- Job: the upright of a robot arm's pedestal in a bakery. It also hides the air hose and supply cable.
- Datum: centre of its foot, on top of a floor plate 260 mm square with a 100 mm eye. X points away from the arm.
- On top, 780 mm up, lies a lid 150 mm wide with 8 mm corners, which should run flush with the column. The lid carries the arm, whose first axis is at X = −225.
- A gusset 10 mm thick meets the middle of the front face over the top 90 mm.
- Hose and cable leave through a snap bush for a 40 mm hole, in a side face at X = 43, 520 mm up.
- Inside, hose turns 112 mm across must hang free.
- Load: 24 kg at the arm's axis, and 150 N m that changes direction. Under the 150 N m the top may tilt 0.08 mrad.
- Flour dust, daily wiping. 3,000 a year.

Stiffness sets the wall, since strength is no issue here. The lid fixes the outside at 150 mm square with 8 mm corners, which is a stock square tube. With a 4 mm wall the section has about 8.1 million mm⁴, and 150 N m tilts the top by 150,000 × 780 / (193,000 × 8.1 million) = 0.075 mrad. A 3 mm wall would give about 0.1 mrad and miss the limit.

I take 304 stainless, because it bears daily wiping without paint and welds to the plates at both ends. The tube is sawn to 780 mm, and a core drill cuts the 40 mm hole through one wall only. The inside is 142 mm wide, so the hose turns hang with 15 mm free on each side. The tube's upright outer faces have no ledges where flour could settle.

The part in build123d (millimetres):

```python
"""Column. The origin lies on the arm's first axis, on the lid's top, which is the arm's mounting face; the centre of the column's foot is at X = 225, Z = -790."""

from build123d import *

SOLE, COLUMN, COLUMN_X, COLUMN_ROUND = 10, 150, 225, 8
ENTRY_X = 268
ENTRY_Z = -270
ENTRY_D = 40
STAND, COLUMN_WALL = 800, 4  # the mounting face's height over the floor
COLUMN_LENGTH = STAND - 2 * SOLE


def level(z, up=1):
    return Plane((0, 0, z), x_dir=(1, 0, 0), z_dir=(0, 0, up))


def holes(face, points, d, depth):
    """Flat-bottomed holes from a face of the piece being built."""
    with Locations(*[face.location * Pos(*p) for p in points]):
        Cylinder(d / 2, depth, align=(Align.CENTER, Align.CENTER, Align.MAX), mode=Mode.SUBTRACT)


ENTRY_FACE = Plane((ENTRY_X, -COLUMN / 2, ENTRY_Z), x_dir=(1, 0, 0), z_dir=(0, -1, 0))

with BuildPart() as column:
    with BuildSketch(level(-SOLE)):
        with Locations((COLUMN_X, 0)):
            RectangleRounded(COLUMN, COLUMN, COLUMN_ROUND)
            RectangleRounded(COLUMN - 2 * COLUMN_WALL, COLUMN - 2 * COLUMN_WALL, COLUMN_ROUND - COLUMN_WALL, mode=Mode.SUBTRACT)
    extrude(amount=-COLUMN_LENGTH)
    holes(ENTRY_FACE, [(0, 0)], ENTRY_D, COLUMN_WALL)

result = column.part
```
